- Carries one tube sleeve between two arms of a centrifuge rotor, and lets it swing from hanging to level.
- Datum: the swing axis, 96 mm from the rotor's axis; heights are above it, with the holder hanging.
- Arms: 5 mm thick, heads 27 mm apart. Each has a round seat 4 mm across, open upward and 25° inward, full width to 18.5 mm from the gap's middle, then ball-ended.
- When the holder is level, its top points inward. There the gap is 35 mm wide, from 9.5 to 13 mm inside the axis.
- Sleeve: 22.2 mm across at most below its collar. Under the collar, a 90° cone widens from 22.2 mm at height 9.8 mm to 26 mm at 11.7 mm.
- Load: 1,000 N outward at 3,500 rpm, shared by both arms.
- Lifted out by hand and autoclaved at 121 °C.
- 24,000 a year.

The trunnions decide the material. Each takes 500 N, centred 2.35 mm out from the arm's face: 500 × 2.35 / (π × 3.9³ / 32) = 200 MPa. Soft 304 yields at about that, so the ring is 17-4PH, hardened to 40 HRC and passivated for the autoclave. At 24,000 a year, metal injection moulding gives ring, trunnions and countersink in one piece, without milling each from bar.

The trunnions are 3.9 mm across for the 4 mm seats, and end 0.3 mm before the seats close in. The ring's body is 26 mm across in the 27 mm gap. A 0.5 mm fillet at each trunnion's root fills that space and ends where the seat begins.

A 90° countersink, 24.6 mm wide at the top, takes the sleeve's cone. In a plain 26 mm ring it would leave a rim of 0.7 mm. The 31 mm flange makes that 3.2 mm, and fingers lift by it.

CAD program (FreeCAD, mm):

```python
"""Pivot ring."""

import math

import FreeCAD as App
import Part
from FreeCAD import Vector

GAP = 13.5
TRUNNION_D = 3.9
TRUNNION_END = 18.2
RING_D, RING_BORE, RING_Z, FLANGE_D, FLANGE_T = 26, 22.6, (-4, 11), 31, 1.5
SINK_D = 24.6  # the collar lies in a countersink, so that its pull doesn't bend the sleeve's wall
ROUND = 0.6  # radius under the flange and on its rim


def sink(d):
    """The point of a ring's countersink that is d across."""
    return Vector(d / 2, 0, RING_Z[1] + (d - SINK_D) / 2)


(low, top), r, bore = RING_Z, RING_D / 2, RING_BORE / 2
rim, under = FLANGE_D / 2, top - FLANGE_T
mid = ROUND * (1 - math.sqrt(0.5))  # from a corner to the middle of its arc, in r and in z

# The trunnions, clear of the bore
trunnions = Part.makeCylinder(TRUNNION_D / 2, 2 * TRUNNION_END, Vector(0, -TRUNNION_END, 0), Vector(0, 1, 0))
trunnions = trunnions.cut(Part.makeCylinder((RING_D - 1) / 2, top - low, Vector(0, 0, low)))

# The ring, turned about z
outline = Part.Wire([
    Part.makePolygon([sink(SINK_D), sink(RING_BORE + 0.2), Vector(bore, 0, low), Vector(r, 0, low), Vector(r, 0, under - ROUND)]),
    Part.Arc(Vector(r, 0, under - ROUND), Vector(r + mid, 0, under - mid), Vector(r + ROUND, 0, under)).toShape(),
    Part.makePolygon([Vector(r + ROUND, 0, under), Vector(rim, 0, under), Vector(rim, 0, top - ROUND)]),
    Part.Arc(Vector(rim, 0, top - ROUND), Vector(rim - mid, 0, top - mid), Vector(rim - ROUND, 0, top)).toShape(),
    Part.makePolygon([Vector(rim - ROUND, 0, top), sink(SINK_D)]),
])
ring = Part.Face(outline).revolve(Vector(0, 0, 0), Vector(0, 0, 1), 360)

# Fillets where the trunnions meet the ring
body = ring.fuse(trunnions).removeSplitter()
roots = [e for e in body.Edges if abs(e.CenterOfMass.z) < TRUNNION_D and r - 0.5 < abs(e.CenterOfMass.y) < r + 0.5]
result = body.makeFillet(GAP - r, roots)

Part.show(result)
```
